- Hidden front edge of a woven chair seat. Rush cord 5 mm thick is wound tightly round it and pulls it inward and down.
- Datum: midway between the front legs' axes, 409 mm above the floor.
- Each leg offers a flat 190.5 mm to the side, 28.4 mm high, and a mortise 26 mm high, 12 mm thick and 27.2 mm deep, centred 4 mm ahead of the axes.
- Another rail's tenon enters each leg from behind. It takes the space beyond a 45° line that starts at the mortise's rear wall, 16 mm deep.
- The seat's front edge is to bow forward.
- A sitter may perch here with 1,300 N, spread along the rail.
- 120 a year.

Since the cord covers it, this rail can be beech, chosen for its strength of about 110 MPa.

The perched sitter gives 1,300 × 0.381 / 12 = 41 Nm at each end. The tenon, 26 mm high and 12 mm thick, sees 41 Nm / 1,020 mm³ = 40 MPa. It is flat because the load on a bowed rail lies ahead of its ends and tries to roll it; a round tenon would resist that by glue alone.

The inside is straight. The outside bows by 26 mm, so the rail widens from 26 mm at the ends to 52 mm. All four long edges are rounded to 10 mm, to keep them from cutting the cord.

The tenons are cut on end, then mitred at their inner corners where the other rail's tenon comes in. This keeps the full 27 mm of length on the outer side.

The model, in FreeCAD:

```python
"""Front seat rail. It is drawn from the brief's datum: X points forward, Y is upright and Z runs along the rail.

The legs, which give its length, are placed from the floor instead: X points to the side and Z up.
"""

from math import hypot, radians, sin

import FreeCAD as App
import Part
from FreeCAD import Vector

REAR_FOOT_X, SPAN = 168, 363  # rear foot from the centre line; foot to foot along a side
FLARE, SPLAY, RAKE = 8, 1, 1.2  # degrees: side in plan, side leaning in, legs leaning toward each other
SOLE = 6  # radius on which each foot stands
SEAT_RAIL_Z = 409
PLAY = 0.1
FRONT_TENON = (26, 12, 27)
MITRE, TENON_OUT = 11, 4  # they meet inside the legs, and stand outward to be longer
LEG_SEAT = 20
SEAT_RAIL_THICK = 28
SEAT_RAIL_END = 26
SEAT_RAIL_EDGE = 10
FRONT_BULGE = 26


def move(x, y, z):
    return App.Placement(Vector(x, y, z), App.Rotation())


def turn(axis, angle):
    return App.Placement(Vector(0, 0, 0), App.Rotation(Vector(*axis), angle))


def side_frame(side):
    lift = SOLE * sin(radians(hypot(SPLAY, RAKE)))
    place = move(side * REAR_FOOT_X, 0, lift)
    return place * turn((0, 0, 1), side * FLARE) * turn((0, 1, 0), -side * SPLAY)


def front_leg_at(side):
    foot = side_frame(side) * move(0, -SPAN, 0)
    return foot * turn((1, 0, 0), -RAKE) * turn((0, 0, 1), -side * FLARE)


def across(leg, height, past):
    """Length of a member from side to side."""
    end = leg.multVec(Vector(0, 0, height))
    return round(2 * (end.x + past))


FRONT_AT = front_leg_at(1)


def seat_rail(length, bulge, thick):
    """Straight inside and convex outside"""
    half, width = length / 2, SEAT_RAIL_END / 2
    y = -thick / 2
    a, b = Vector(width, y, -half), Vector(width, y, half)
    c, d = Vector(-width, y, half), Vector(-width, y, -half)
    outline = Part.Wire([
        Part.Arc(a, Vector(width + bulge, y, 0), b).toShape(),
        Part.LineSegment(b, c).toShape(),
        Part.LineSegment(c, d).toShape(),
        Part.LineSegment(d, a).toShape(),
    ])
    rail = Part.Face(outline).extrude(Vector(0, thick, 0))
    long_edges = [e for e in rail.Edges if e.BoundBox.ZLength > half]
    return rail.makeFillet(SEAT_RAIL_EDGE, long_edges)


def mitred_tenon(shoulder, size, play=PLAY, out=TENON_OUT):
    """Its inner corner is cut off, where it meets the next one inside the leg."""
    width, thick, length = size
    r = (thick - play) / 2
    s = (width - play) / 2 - r
    a, b = Vector(out + r, -s, shoulder), Vector(out + r, s, shoulder)
    c, d = Vector(out - r, s, shoulder), Vector(out - r, -s, shoulder)
    slot = Part.Wire([
        Part.LineSegment(a, b).toShape(),
        Part.Arc(b, Vector(out, s + r, shoulder), c).toShape(),
        Part.LineSegment(c, d).toShape(),
        Part.Arc(d, Vector(out, -s - r, shoulder), a).toShape(),
    ])
    tenon = Part.Face(slot).extrude(Vector(0, 0, length))

    x, z = out - thick / 2, shoulder + length - MITRE
    triangle = Part.makePolygon([
        Vector(x, -width, z),
        Vector(x + thick, -width, z + thick),
        Vector(x, -width, z + thick),
        Vector(x, -width, z),
    ])
    corner = Part.Face(triangle).extrude(Vector(0, 2 * width, 0))
    return tenon.cut(corner)


length = across(FRONT_AT, SEAT_RAIL_Z, past=-LEG_SEAT)
bulge = FRONT_BULGE
thick = SEAT_RAIL_THICK
tenon = mitred_tenon(length / 2, FRONT_TENON)
other_tenon = tenon.mirror(Vector(0, 0, 0), Vector(0, 0, 1))

result = seat_rail(length, bulge, thick).fuse(tenon).fuse(other_tenon).removeSplitter()
Part.show(result)
```
